- Two of these form the frame of a robot gripper, one on each side, and everything else hangs from them.
- Datum: the gripper's mounting face, z up; y from the middle.
- A steel mounting plate lies on top, down to z = −12, and is welded on. Steel end plates close the frame, with inner faces 1,090 mm apart.
- Sideways room: sliding bushings reach out to y = 109, and the plates that hold them and slide with them to y = 112; pallet hooks swing past from y = 160.
- Below: a moving jaw passes at z = −105.
- Loads: closing the jaws bends the pair with up to 400 N·m. A pallet hangs from the ends, 35 kg at each.
- Every kilogram comes off the robot's payload.
- 600 a year.

The room is 48 mm wide and 93 mm high, and the beam has to be stiff for its mass, so a standard hollow section fits: 40 × 80 × 3 mm S235, sawn to 1,090 mm. It lies from y = 115 to 155 and z = −12 to −92. That leaves 3 mm to the bushings' plates, 5 mm to the hooks and 13 mm to the jaw.

The section modulus is 13.1 cm³. Half the jaws' moment, 200 N·m, gives 15 MPa. The pallet adds less: 17.5 kg at 0.55 m is 94 N·m, or 7 MPa. Strength would allow a thinner wall, but 3 mm is easy to weld to the heavier plates without burning through. Each beam weighs 5.7 kg.

It needs no holes. The plates are welded to its faces, and the end plates shut it against dust.

CAD program (OpenSCAD, mm):

```openscad
// Hand beam. x runs along it and z up; the origin is its centre, at y = 135 or -135 and z = -52 from the gripper's datum.

$fn = 96;

HAND_HALF = 545;
HAND_BEAM = [40, 80];
HAND_WALL = 3;

eps = 0.01;

module rectangle(length, width, radius) {
    offset(r = radius)
        square([length - 2 * radius, width - 2 * radius], center = true);
}

wide = HAND_BEAM[0];
high = HAND_BEAM[1];

rotate([90, 0, 90])
    difference() {
        linear_extrude(height = 2 * HAND_HALF, center = true)
            rectangle(wide, high, 2 * HAND_WALL);
        linear_extrude(height = 2 * (HAND_HALF + eps), center = true)
            rectangle(wide - 2 * HAND_WALL, high - 2 * HAND_WALL, HAND_WALL);
    }
```
